Please design the end piece of a drone's rear arm. It joins the tube, a motor hanging below and a satellite antenna above, and houses the motor's controller. Datum: the motor's axis on its top face; x outward along the arm, z up.

- Motor: 82 mm across, M3 threads on a 34 mm radius at 60, 120, 240 and 300°. A foam seal in its face encloses x −26 to 39, y up to ±23.
- Controller on the motor: x −21 to 28, y ±15, parts up to z 19.
- Tube: 27 mm outside, bonded. Its axis crosses the motor's at z 28.5 and falls 5° outward; it ends 20 mm short of that point. Two 2.3 mm holes, 16 mm from its end and 50° either side of the top, take the tips of screws.
- Antenna cap: 43 mm across and 39 mm inside, bonded at x 18.3, z 53, parallel to the motor's axis. The antenna under it is 34 mm across and bonded too, with two leads into the pod.

The rotor lifts with 61 N and twists with up to 2.2 N m. The inside must stay dry in rain. We build 20,000 a year.

Tube and motor meet at an odd angle, with the antenna above them, and a moulding joins all three in one piece. I use PA6-GF30 with 2.2 mm walls, open below so that the core forms the controller's room. One slide forms the tube's socket.

The socket is a collar 36 mm across and about 21 mm deep. Two 2.2 mm screws, 50° either side of the top, pin the tube while the glue sets and afterwards; their pilot holes are drilled.

The motor's flange is 5 mm thick and 82 mm across. Three pockets on each side thin it. The outer ones leave a 2.5 mm floor, on which the M3 heads bear. Lift presses the motor up against the flange, so the screws mainly hold its torque, about 16 N each.

A tapered neck, 49 mm across at the flange, rises to meet the 43 mm cap. A 6 mm fillet blends it into the body. On top a thin ring centres the cap, and an 8 mm hole passes the leads.

CAD program (build123d, mm):

```python
"""Rear pod. x runs outward along the tube; the origin is where the tube's axis crosses the motor's, 28.5 above the motor's top face.

POD_TO_MOTOR leads to the motor's axes, whose z = 0 is the top of the flange, 5 above that face.
FRONT_NECK and the lamp belong to the front arm's pod, and aren't built here.
"""

import math
from functools import cache
from build123d import *

GLUE = 0.2  # on the diameter of a bonded seat
FAR = 500  # beyond every piece
PILOT = {2.2: 1.7, 2.9: 2.3}  # pilot holes of the thread-forming screws
ARM_D = 27
POD_PITCH = 5
TUBE_ABOVE = 23.5
POD_MOUTH, POD_END, POD_COLLAR_D, POD_FLANGE, POD_WALL = -43, -24, 36, 5, 2.2
POD_ROWS = [(-30, 17, 17.5), (-12, 17, 17.5), (6, 16.8, 17.3), (18, 15, 16), (28, 9, 10)]  # x, half width at the crown and at the foot
FRONT_NECK = dict(x=26, d=30, height=45, lip=20.5, slot=(1.35, 13.3, 0.2))
REAR_NECK = dict(x=16.5, d=49, height=48, lip=38.9, slot=(8, 8, 3.5))
NECK_LEAN, NECK_TAPER = 2.2, 3.4
MOTOR_D, MOTOR_BOLT_R, MOTOR_BOLT_ANGLES = 82, 34, (60, 120, 240, 300)


def tan(degrees):
    return math.tan(math.radians(degrees))


def polar(r, degrees):
    return r * math.cos(math.radians(degrees)), r * math.sin(math.radians(degrees))


def spot(place, x=0, y=0, z=0):
    return (place * Pos(x, y, z)).position


def way(place, x, y, z):
    return spot(place, x, y, z) - place.position


POD_TO_MOTOR = Rot(0, -POD_PITCH, 0) * Pos(0, 0, -TUBE_ABOVE)


def box_plan(x0, x1, y0, y1, r=0):
    return [(x0, y0, r), (x1, y0, r), (x1, y1, r), (x0, y1, r)]


def centred(w, h, r=0, at=(0, 0)):
    return box_plan(at[0] - w / 2, at[0] + w / 2, at[1] - h / 2, at[1] + h / 2, r)


def corners(points):
    """Each corner with its radius and the ways into and out of it."""
    spots = [Vector(p[0], p[1]) for p in points]
    return [(b, p[2] if len(p) > 2 else 0, (b - a).normalized(), (c - b).normalized())
            for a, b, c, p in zip(spots[-1:] + spots[:-1], spots, spots[1:] + spots[:1], points)]


def inset(points, by):
    out = []
    for at, r, a, b in corners(points):
        to = at + Vector(-a.Y - b.Y, a.X + b.X) * (by / (1 + a.dot(b)))
        out.append((to.X, to.Y, r and max(r - by * math.copysign(1, a.cross(b).Z), 0.3)))
    return out


def ring(points, z=0):
    edges, ends, up = [], [], Vector(0, 0, z)
    for at, r, a, b in corners(points):
        half = math.acos(max(-1, min(1, a.dot(b)))) / 2
        ends.append((up + at - a * (r * math.tan(half)), r and up + at + (b - a).normalized() * (r / math.cos(half) - r), up + at + b * (r * math.tan(half))))
    for (start, middle, end), following in zip(ends, ends[1:] + ends[:1]):
        if middle:
            edges.append(Edge.make_three_point_arc(start, middle, end))
        edges.append(Edge.make_line(end, following[0]))
    return Wire(edges)


def plan(points, z=0):
    return Face(ring(points, z))


def stack(*levels):
    """A solid ruled through (outline, z) levels."""
    return Solid.make_loft([ring(points, z) for points, z in levels], ruled=True)


def prism(points, z0, z1, draft=0):
    """The outline at z0, narrowing by the draft toward z1."""
    if not draft:
        return Solid.extrude(plan(points, z0), (0, 0, z1 - z0))
    return stack((points, z0), (inset(points, abs(z1 - z0) * tan(draft)), z1))


def peg(d, z0, z1, draft=0, at=(0, 0)):
    """A round boss or hole of diameter d at z0, narrowing by the draft toward z1."""
    foot, h = Plane((*at, z0), z_dir=(0, 0, z1 - z0)), abs(z1 - z0)
    return Solid.make_cone(d / 2, d / 2 - h * tan(draft), h, foot) if draft else Solid.make_cylinder(d / 2, h, foot)


def turned(profile):
    """A solid of revolution about z from (radius, z) corners."""
    return Solid.revolve(Plane.XZ * plan(profile), 360, Axis.Z)


def under(place, z=0):
    """All that lies below a plane."""
    return place * prism(centred(2 * FAR, 2 * FAR), z, z - FAR)


def hole(place, d, depth, **more):
    """A drilled hole that enters at a place and runs down its z."""
    return dict(at=tuple(place.position), along=tuple(way(place, 0, 0, -1)), d=d, depth=depth, **more)


def drilled(h):
    """What a drilled hole takes away, with its thread at the major diameter and the drill's point."""
    r, depth, sink = h["d"] / 2, h["depth"], h.get("countersink", 0) / 2
    mouth = h.get("tap", h.get("ream", h["d"])) / 2
    side = [(sink, 0), (mouth, sink - mouth)] if sink else [(mouth, 0)]
    if "tap" in h or "ream" in h:
        side += [(mouth, h.get("tap_depth", depth - 0.1)), (r, h.get("tap_depth", depth - 0.1))]
    return Plane(h["at"], z_dir=h["along"]) * turned([(0, 0), *side, (r, depth), (0, depth + r / tan(59))])


CUT = Mode.SUBTRACT


def pod_hood(wall=0):
    foot = -TUBE_ABOVE - POD_FLANGE - 8 - wall
    sections = [Plane.YZ * ring([(-b - 0.8 + wall, foot), (b + 0.8 - wall, foot), (a - 0.4 - wall, a - wall, a - wall - 0.6), (-a + 0.4 + wall, a - wall, a - wall - 0.6)], x - wall * (x > 20)) for x, a, b in POD_ROWS]
    return Solid.make_loft(sections) & Plane.XZ * prism([(POD_END - 1.2 + wall, foot), (60, foot), (60, 30), (POD_END + 0.4 + wall, 30)], -40, 40)


def pod_neck(neck, wall=0):
    low = -POD_FLANGE - 4 - wall
    cone = POD_TO_MOTOR * Pos(neck["x"], 0, 0) * Rot(0, NECK_LEAN, 0) * peg(neck["d"] - 2 * wall - 2 * low * tan(NECK_TAPER), low, neck["height"] + 3, NECK_TAPER)
    return cone & under(POD_TO_MOTOR, neck["height"] - wall)


def neck_top(neck):
    """Where the antenna's cap stands, in the axes of the motor."""
    return Pos(neck["x"] + neck["height"] * tan(NECK_LEAN), 0, neck["height"])


def pod_room(neck):
    return pod_hood(POD_WALL).fuse(pod_neck(neck, POD_WALL)).clean()


POD_SCREWS = [Pos(POD_MOUTH + 7, 0, 0) * Rot(s * 50, 0, 0) * Pos(0, 0, POD_COLLAR_D / 2 - 0.1) for s in (1, -1)]
POD_HOLES = [hole(p, PILOT[2.2], 5.5) for p in POD_SCREWS]
LAMP_Z, LAMP_SIZE = 23, (26, 9)
LAMP = POD_TO_MOTOR * Pos(FRONT_NECK["x"] + FRONT_NECK["d"] / 2 - 2.1, 0, LAMP_Z) * Rot(0, 90 + NECK_LEAN - NECK_TAPER, 0)


def tube_seat():
    return Plane.YZ * peg(ARM_D + GLUE + 0.25, POD_MOUTH - 1, POD_END + POD_WALL + 1, 0.5)


def lamp_seat():
    return LAMP * prism(centred(LAMP_SIZE[0] + 1, 18), 0, 50, -12)


def lamp_window():
    return Pos(LAMP.position) * (Plane.YZ * prism(centred(LAMP_SIZE[1] - 4, LAMP_SIZE[0] - 6, 2), 6, -4))


@cache
def pod_moulding(front):
    """Along the tube; the motor hangs under its flange."""
    neck, level = FRONT_NECK if front else REAR_NECK, POD_TO_MOTOR.position
    with BuildPart() as pod:
        add([pod_hood(), pod_neck(neck)])
        fillet(new_edges(pod_hood(), pod_neck(neck), combined=pod.part).filter_by(lambda e: e.bounding_box().max.Z > -TUBE_ABOVE), 6)
        add(Plane.YZ * peg(POD_COLLAR_D, POD_END + 1.5, POD_MOUTH, 0.8))
        add([p * turned([(0, -1.6), (6.8, -1.6), (3.6, 0.7), (3.3, 0.7), (2.3, 0), (0, 0)]) for p in POD_SCREWS])  # rims round the screws
        add(peg(MOTOR_D, level.Z - 10, level.Z + 5, 1, (level.X + 0.2, 0)) & under(POD_TO_MOTOR))
        add(under(POD_TO_MOTOR, -POD_FLANGE), mode=CUT)
        add([pod_room(neck), tube_seat()], mode=CUT)
        keep_off = prism(box_plan(-60, 50, -20.5, 20.5), -40, 0).fuse(peg(neck["d"] + 3, -40, 0, 0, (level.X + neck["x"], 0)))
        for s in (1, -1):
            for a0, a1, floor in ((33, 71, 2.5), (75, 105, 1.5), (109, 147, 2.5)):
                fan = Pos(level.X, 0, 0) * prism([(0, 0), polar(60, a0 if s > 0 else -a1), polar(60, a1 if s > 0 else -a0)], -40, -15) & peg(MOTOR_D - 5, -40, -15, 0, (level.X, 0))
                add((fan - keep_off) & under(POD_TO_MOTOR, 0.5) - under(POD_TO_MOTOR, floor - POD_FLANGE), mode=CUT)
        add([peg(3.6, -40, -20, 0, tuple(spot(POD_TO_MOTOR, *polar(MOTOR_BOLT_R, a), -3.7))[:2]) for a in MOTOR_BOLT_ANGLES], mode=CUT)
        lip = neck["lip"] / 2
        add(POD_TO_MOTOR * neck_top(neck) * turned([(lip - 1.7, -0.5), (lip, -0.5), (lip - 0.4, 3), (lip - 1.3, 3)]))  # locates the antenna's cap
        top = spot(POD_TO_MOTOR * neck_top(neck), 0, 0, -POD_WALL / 2)
        add(prism(centred(*neck["slot"], (top.X, 0)), top.Z - 4, top.Z + 4), mode=CUT)  # for the antenna's leads
        if front:
            add(lamp_seat(), mode=CUT)
            add(lamp_window(), mode=CUT)
    return pod.part


front = False

with BuildPart() as part:
    add(pod_moulding(front))
    add([drilled(h) for h in POD_HOLES], mode=CUT)

result = part.part
```
